A toy robot is switched on at its back by sliding a knob sideways. The switch behind the panel has only a bare lever, and this part is what the finger moves. Distances in mm are from the panel's outer face, at mid travel.

- The panel is 1.2 thick, with a slot 8 wide and 5 high, centred on the lever.
- The lever is 2 square. It leaves the switch's body 3.2 behind the face and ends 0.8 in front of it.
- It moves 1 each way and takes 2 to 4 N. The switch has its own detents and stops.
- The circuit board's top is 2.2 below the lever's centre. A notch 15 wide gives room to 2.9 behind the face.
- Switch and knob enter the slot together from inside.
- The slot stays covered in both positions.
- A child may pull on the knob with 90 N.
- Make 100,000 a year.

A push fit is enough to move the switch but not to resist 90 N, so the panel has to hold the knob. A flange of 11.6 x 7 x 1.2 mm sits behind the slot, 0.2 mm clear. It overlaps the slot by 1 mm above and below, and by 0.8 mm at the trailing end of the travel, which also keeps the slot covered. Round the knob, 90 N on 18.8 x 1.2 mm is 4 MPa in shear, low for moulded ABS.

The knob is 5 x 4.4 mm, so 0.5 mm remains at each end of the slot and the switch's own stops act first. It stands 2.6 mm out, with three ridges 0.4 mm high for grip. A chamfer leads it into the slot.

The seat for the lever is 1.94 mm square and 3.4 mm deep, a 0.06 mm press. A 0.5 mm chamfer at its mouth helps the operator start it. All faces run along one axis, so the mould needs no slide.

CAD program (CadQuery, mm):

```python
"""Power slider. X runs along the travel, and Z outward from the flange's inner face, 2.6 behind the panel's outer face.
PANEL_Y (that outer face) and POWER_Y (the middle of the switch's body) are measured from the plane where the robot's two shells part."""

import cadquery as cq

PLAY = 0.1
GRIP = 0.06
PANEL_Y = 48.8
PANEL_T = 1.2
POWER_Y = 43.4
POWER_BODY = (8.6, 4.4, 4.4)
LEVER = 2
LEVER_L = 4
KNOB = (5, 4.4)
KNOB_H = 4
KNOB_FLANGE = (11.6, 7, 1.2)
KNOB_Y = PANEL_Y - PANEL_T - KNOB_FLANGE[2] - 2 * PLAY

flange = cq.Workplane("XY").rect(*KNOB_FLANGE[:2]).extrude(KNOB_FLANGE[2]).edges("|Z").fillet(1)
knob = (
    cq.Workplane("XY")
    .workplane(offset=KNOB_FLANGE[2])
    .placeSketch(cq.Sketch().rect(*KNOB).vertices().fillet(0.6))
    .extrude(KNOB_H, taper=1)
    .faces(">Z")
    .edges()
    .chamfer(0.3)  # it leads the knob into its slot
)
ridges = (  # ridges for the finger
    cq.Workplane("XY")
    .workplane(offset=KNOB_FLANGE[2] + KNOB_H)
    .rarray(1.6, 1, 3, 1)
    .rect(0.9, KNOB[1] - 1.2)
    .extrude(0.4, taper=15)
)
seat = (  # the seat that is pushed onto the switch's lever, with its lead-in
    cq.Workplane("XY")
    .rect(LEVER - GRIP, LEVER - GRIP)
    .extrude(POWER_Y + POWER_BODY[1] / 2 + LEVER_L - KNOB_Y)
)
slider = (
    flange.union(knob)
    .union(ridges)
    .cut(seat)
    .faces("<Z")
    .edges(cq.selectors.BoxSelector((-LEVER / 2, -LEVER / 2, -0.1), (LEVER / 2, LEVER / 2, 0.1)))
    .chamfer(0.5)
)

result = slider
```
